Drive has to cross 108 mm between two parallel shafts in a robot's wrist, at equal speed and in the same direction. An idler halfway, 54 mm from each, joins them. It runs on bearings 37 mm across. Design the gear that sits on each shaft, 6,000 a year in all.

The seat on the shaft is 22.03 mm across, with a 6 mm key standing 2.5 mm proud, and a shoulder at one end. The next bearing starts 20 mm from that shoulder. The gears run in grease in a slot with round ends, 65 mm wide at its narrowest. The torque peaks at 56 N m and reverses, and lost motion here reaches the tool.

Equal speed over 54 mm centres gives gears of 54 mm pitch diameter. I take module 2 with 27 teeth. The tips are at 58 mm, at least 3.5 mm clear of the slot's wall. An idler with the same teeth has a root of 49 mm and keeps 6 mm of rim over its bearings.

The tooth force is 56 / 0.027 = 2,070 N. Over an 18 mm face that gives about 2,070 / (18 × 2 × 0.35) = 165 MPa at the root, modest for case-hardened 16MnCr5 under reversing load. The face leaves 2 mm to the next bearing.

The gear is a plain disc without a hub. Its 22 mm bore presses lightly on the shaft, and a broached keyway 2.8 mm deep clears the top of the key. Teeth are hobbed, hardened and then ground, and thinned by only 0.08 mm to keep the lost motion small.

The model, in build123d:

```python
"""Spur gear. Z runs along the shaft: the shoulder is at z = 75, and the next bearing starts at z = 95."""

import math
from dataclasses import dataclass
from build123d import *

Z = Vector(0, 0, 1)
LEAD = 0.6          # lead-in chamfer


def spot(axis, level, u=0, v=0):
    """A point by its level along an axis; u, v are y, z across X, x, z across Y and x, y across Z."""
    return Vector(level, u, v) if axis.X else Vector(u, level, v) if axis.Y else Vector(u, v, level)


def oblong(u0, v0, u1, v1, radius=0):
    return [(u0, v0, radius), (u1, v0, radius), (u1, v1, radius), (u0, v1, radius)]


def rounded_corners(points):
    """For each corner (u, v) or (u, v, radius): where the side before it ends, the arc's middle, and where the next side starts."""
    found = []
    for before, (u, v, *radius), after in zip(points[-1:] + points[:-1], points, points[1:] + points[:1]):
        here = Vector(u, v)
        if not radius or not radius[0]:
            found.append((here, None, here))
            continue
        back, on = (Vector(*before[:2]) - here).normalized(), (Vector(*after[:2]) - here).normalized()
        half = math.acos(back.dot(on)) / 2
        leg, inset = radius[0] / math.tan(half), radius[0] / math.sin(half) - radius[0]
        found.append((here + back * leg, here + (back + on).normalized() * inset, here + on * leg))
    return found


def outline(points, place=lambda u, v: Vector(u, v)):
    """A face through corners (u, v) or (u, v, radius)."""
    turns, edges = rounded_corners(points), []
    for (start, middle, end), (following, _, _) in zip(turns, turns[1:] + turns[:1]):
        if middle is not None:
            edges.append(Edge.make_three_point_arc(*(place(p.X, p.Y) for p in (start, middle, end))))
        if (following - end).length > 1e-4:
            edges.append(Edge.make_line(place(end.X, end.Y), place(following.X, following.Y)))
    return Face(Wire(edges))


def sketch(points, axis, level):
    return outline(points, lambda u, v: spot(axis, level, u, v))


def slab(points, axis, start, end, edge=0, draft=0, ease=fillet):
    """An outline extruded along X, Y or Z between two levels, with rounded or chamfered edges; with draft, only its far edge is so."""
    with BuildPart() as part:
        faces = (sketch(order, axis, start) for order in (points, points[::-1]))
        extrude(next(face for face in faces if face.normal_at().dot(axis) * (end - start) > 0), amount=abs(end - start), taper=draft)
        if edge:
            levels = [end] if draft else [start, end]
            ease([e for e in part.edges() if any(all(abs((e @ t).dot(axis) - s) < 1e-3 for t in (0, 0.4, 1)) for s in levels)], edge)
    return part.part


def turned(profile, axis=Z, centre=(0, 0)):
    """A profile of (radius, level) or (radius, level, corner radius), revolved about X, Y or Z."""
    with BuildPart() as part:
        revolve(outline(profile, lambda r, s: spot(axis, s, centre[0] + r, centre[1])), Axis(spot(axis, 0, *centre), axis))
    return part.part


def steps(outside, inside=(), lead=LEAD):
    """The profile of a stepped round piece from (diameter, from, to) outside and inside, with a lead-in on each standing edge."""
    path = [(d / 2, s) for d, a, b in outside for s in (a, b)]
    first, last = outside[0][1], outside[-1][2]
    bores = [(d / 2, s) for d, a, b in reversed(inside) for s in (b, a)]
    if not bores or bores[0][1] < last:
        bores = [(0, last)] + ([(0, bores[0][1])] if bores else []) + bores
    if bores[-1][1] > first:
        bores += ([(0, bores[-1][1])] if bores[-1][0] else []) + [(0, first)]
    path, profile = path + bores, []
    for before, here, after in zip(path[-1:] + path[:-1], path, path[1:] + path[:1]):
        back, on = Vector(*before) - Vector(*here), Vector(*after) - Vector(*here)
        if lead and here[0] and on.cross(back).Z > 0 and min(back.length, on.length) > 1.5 * lead:
            profile += [(here[0] + way.X, here[1] + way.Y) for way in (back.normalized() * lead, on.normalized() * lead)]
        else:
            profile.append(here)
    return profile


@dataclass
class HubKeyway:
    """A broached keyway in a bore along Z, on its +X side, after DIN 6885."""
    d: float
    start: float
    end: float
    width: float = 6
    depth: float = 2.8

    def solids(self):
        return [slab(oblong(0, -self.width / 2, self.d / 2 + self.depth, self.width / 2), Z, self.start, self.end)]


def cut(*features):
    """Takes the features out of the part that is being built."""
    add([solid for feature in features for solid in feature.solids()], mode=Mode.SUBTRACT)


WRIST_MODULE = 2
SPUR_TEETH, SPUR_Y = 27, (75, 93)


@dataclass
class Round:
    """A stepped round piece: (diameter, from, to) outside and inside."""
    outside: list
    inside: list = ()
    lead: float = LEAD

    @property
    def profile(self):
        return steps(self.outside, self.inside, self.lead)


def make_round(shape, *features):
    with BuildPart() as part:
        add(turned(shape.profile))
        if features:
            cut(*features)
    return part.part


BACKLASH = {"motor": 0.12, "spur": 0.08, "mitre": 0.03, "spline": 0.03}


def flank(module, teeth, backlash, angle=20, shift=0):
    """Radius and half angle of a tooth at the foot, middle and tip of its involute."""
    pitch, slant = module * teeth / 2, math.radians(angle)
    base, involute = pitch * math.cos(slant), lambda roll: math.tan(roll) - roll
    foot, tip = max(base, pitch + (shift - 0.95) * module), pitch + (1 + shift) * module
    half = (module * (math.pi / 2 + 2 * shift * math.tan(slant)) - backlash) / (2 * pitch) + involute(slant)
    return [(r, half - involute(math.acos(base / r))) for r in (foot, (foot + tip) / 2, tip)]


@dataclass
class Teeth:
    """Spur teeth between two levels, with a tooth on +X."""
    module: float
    count: int
    start: float
    end: float
    backlash: float = BACKLASH["motor"]
    angle: float = 20
    shift: float = 0

    @property
    def tip(self):
        return self.module * (self.count + 2 + 2 * self.shift)

    @property
    def root(self):
        return self.tip - 4.5 * self.module

    def solids(self):
        side, step = flank(self.module, self.count, self.backlash, self.angle, self.shift), 2 * math.pi / self.count
        at = lambda r, angle: Vector(r * math.cos(angle), r * math.sin(angle), self.start - 0.5)
        beyond, edges = (side[2][0] + 0.3, side[2][1] - 0.4 * (side[1][1] - side[2][1]) / self.module), []
        for k in range(self.count):
            rising, falling = ([at(r, k * step + way * a) for r, a in (side[0], side[1], beyond)] for way in (-1, 1))
            edges += [Edge.make_three_point_arc(*rising), Edge.make_line(rising[2], falling[2]), Edge.make_three_point_arc(*falling[::-1]),
                      Edge.make_three_point_arc(falling[0], at(self.root / 2, (k + 0.5) * step), at(side[0][0], (k + 1) * step - side[0][1]))]
        rim = Wire.make_circle(self.tip / 2 + 5, Plane.XY.offset(self.start - 0.5))
        return [Solid.extrude(Face(rim, [Wire(edges)]), Z * (self.end - self.start + 1))]


SPUR_CUT = Teeth(WRIST_MODULE, SPUR_TEETH, *SPUR_Y, BACKLASH["spur"])
SPUR_BORE = 22
SPUR_GEAR, SPUR_KEY = Round([(SPUR_CUT.tip, *SPUR_Y)], [(SPUR_BORE, *SPUR_Y)]), HubKeyway(SPUR_BORE, *SPUR_Y)

result = make_round(SPUR_GEAR, SPUR_KEY, SPUR_CUT)
```
